A robot's upper arm tube needs an end that joins it to the shoulder housing and lets a technician take the arm off from the side, with the screws left in the housing. From the housing's face, the housing offers a 118 mm bore 7 mm deep, ten M6 screws on a 132 mm circle from 18° whose heads have 11 mm washers and stand 5.6 mm high, a 3 mm guide pin on it at 181°, 2 mm proud, and a radial M3 locking screw at 0°, 4 mm below the face; the tube, 108 mm outside and 102.8 mm inside for 31 mm, begins 25 mm above the face and has a 4 mm pin hole at 90°, 10 mm from its end. The joint bends with up to 550 Nm, wires pass through the middle, a 1 mm rubber band must cover the screws flush with the 149 mm housing, and 3,000 are made a year.

The screws stay in place, so the flange has keyholes: 12 mm openings pass the washers, and a 10° twist brings 6.6 mm slots under them. A groove 7 mm high leaves room for the heads and a flat spanner. The M3 screw enters a thread in the spigot and stops the twist from undoing.

The part is turned from thick 6061 tube, and the keyholes are milled.

The flange is 3.5 mm thick. At 550 Nm the hardest-pulled screw takes 2 × 550 / (10 × 0.066) = 1,670 N. Acting 6.1 mm outside the neck's fillet, on a 38 mm share of the rim, it gives about 130 MPa, half the yield point of 6061-T6. The groove's corners have R3, which ends just inside the keyholes.

A 30 mm spigot enters the tube with a 0.08 mm glue line, and a cross hole takes the pin that sets the angle. The rims are 147 mm across, so the stretched band lies flush.

The part in CadQuery (millimetres):

```python
"""Upper arm shoulder end."""

from math import cos, radians, sin, tan
import cadquery as cq

r = 74.5
flange_t = 3.5
mouth = 10.5  # where the barrel begins
bolts = 10  # coupling
bolt_r = 66
keyhole = 12
pilot_r = 59  # spigot and seal hub
neck_bore = 100  # of a tube end, under the groove for its bolt heads
neck_fillet = 3  # in that groove's corners
UPPER_TUBE = (108, 3)
TUBE_SPIGOT, SOCKET_STOCK, GLUE_LINE, TUBE_PIN_D, TUBE_PIN_L, TUBE_PIN_Z = 30, 0.4, 0.08, 4, 6, 10
BAND_T = 1
EDGE_BREAK = 0.3  # on cut edges that a hand meets
SPIGOT = 6.5
TWIST = 10
GUIDE_AT = 181
GUIDE_D = 3
ALIGN_Z = 4
ALIGN_THREAD = 6.3
LEAD_IN = 0.4
PILOT_PLAY = 0.05
PITCH = {3: 0.5}
CLEAR = {6: 6.6}
rise, root, height = 5, 8, 25


def polar(r, angle):
    return r * cos(radians(angle)), r * sin(radians(angle))


def outline(points):
    """Corners (r, z), (r, z, chamfer) or (r, z, -radius), as points (r, z) and whether an arc ends there."""
    path = []
    for before, (r, z, *edge), after in zip([points[-1], *points], points, [*points[1:], points[0]]):
        if not edge:
            path.append(((r, z), False))
            continue
        corner = cq.Vector(r, z)
        back, on = ((cq.Vector(*p[:2]) - corner).normalized() for p in (before, after))
        leg = edge[0] if edge[0] > 0 else -edge[0] / tan(back.getAngle(on) / 2)
        path += [((r + back.x * leg, z + back.y * leg), False), ((r + on.x * leg, z + on.y * leg), edge[0] < 0)]
    return path


def turned(points):
    """A round piece from its half section, which starts at a corner without a radius."""
    (start, _), *path = outline(points)
    sketch = cq.Workplane("XZ").moveTo(*start)
    for point, arc in path:
        sketch = sketch.tangentArcPoint(point, relative=False) if arc else sketch.lineTo(*point)
    return sketch.close().revolve(360, (0, 0, 0), (0, 1, 0))


def track(angle, width):
    """Slot along the bolt circle, through the flange."""
    inner, outer = bolt_r - width / 2, bolt_r + width / 2
    return (
        cq.Workplane("XY")
        .moveTo(*polar(inner, angle))
        .threePointArc(polar(inner, angle + TWIST / 2), polar(inner, angle + TWIST))
        .tangentArcPoint(polar(outer, angle + TWIST), relative=False)
        .threePointArc(polar(outer, angle + TWIST / 2), polar(outer, angle))
        .tangentArcPoint(polar(inner, angle), relative=False)
        .close()
        .extrude(flange_t)
    )


bolt_angles = [(k + 0.5) * 360 / bolts for k in range(bolts)]
d, wall = UPPER_TUBE
edge, flare, top = r - BAND_T, mouth + 1.5, height + TUBE_SPIGOT
# The tube's ends are bored to size for the glue.
spigot = d / 2 - wall + SOCKET_STOCK - GLUE_LINE
neck, bore = neck_bore / 2, d / 2 - wall - 2.6

# A bending moment of 550 Nm stresses the flange at the corner of its neck with about 130 MPa.
body = turned([
    (neck, -SPIGOT, LEAD_IN),
    (pilot_r - PILOT_PLAY, -SPIGOT, LEAD_IN),
    (pilot_r - PILOT_PLAY, 0),
    (edge, 0, EDGE_BREAK),
    (edge, flare, EDGE_BREAK),
    (d / 2, flare + rise, -root),
    (d / 2, height),
    (spigot, height),
    (spigot, top, 0.8),
    (bore, top, LEAD_IN),
    (bore, mouth + 4),
    (neck, mouth - 3),
])

# Root of the groove for the bolt heads, whose round corner ends just inside the keyholes.
neck_r = bolt_r - keyhole / 2 - neck_fillet - 0.1
body = body.cut(turned([
    (r, flange_t),
    (neck_r, flange_t, -neck_fillet),
    (neck_r, mouth, -neck_fillet),
    (r, mouth),
]))

# Keyhole tracks for the coupling bolts, and the guide pin's groove.
for angle in bolt_angles:
    body = body.cut(track(angle, CLEAR[6]))
body = body.cut(track(GUIDE_AT, GUIDE_D + 0.1))
body = body.cut(
    cq.Workplane("XY")
    .pushPoints([polar(bolt_r, a + TWIST) for a in bolt_angles])
    .circle(keyhole / 2)
    .extrude(flange_t)
)

# A tapped hole for the alignment screw, with the drilled hole below its thread.
core, depth = (3 - PITCH[3]) / 2, ALIGN_THREAD + 2 * PITCH[3]
body = body.cut(
    cq.Workplane("XY", origin=(pilot_r, 0, -ALIGN_Z))
    .polyline([
        (0, 0),
        (0, 3 / 2),
        (-ALIGN_THREAD, 3 / 2),
        (-ALIGN_THREAD, core),
        (-depth, core),
        (-depth - core * tan(radians(20)), 0),
    ])
    .close()
    .revolve(360, (0, 0, 0), (1, 0, 0))
)

# A flush pin through tube and spigot clocks each end while the glue cures, and backs the glue up.
body = body.cut(
    cq.Workplane("XZ", origin=(0, d / 2, height + TUBE_PIN_Z))
    .circle(TUBE_PIN_D / 2)
    .extrude(TUBE_PIN_L + 1)
)

result = body
```
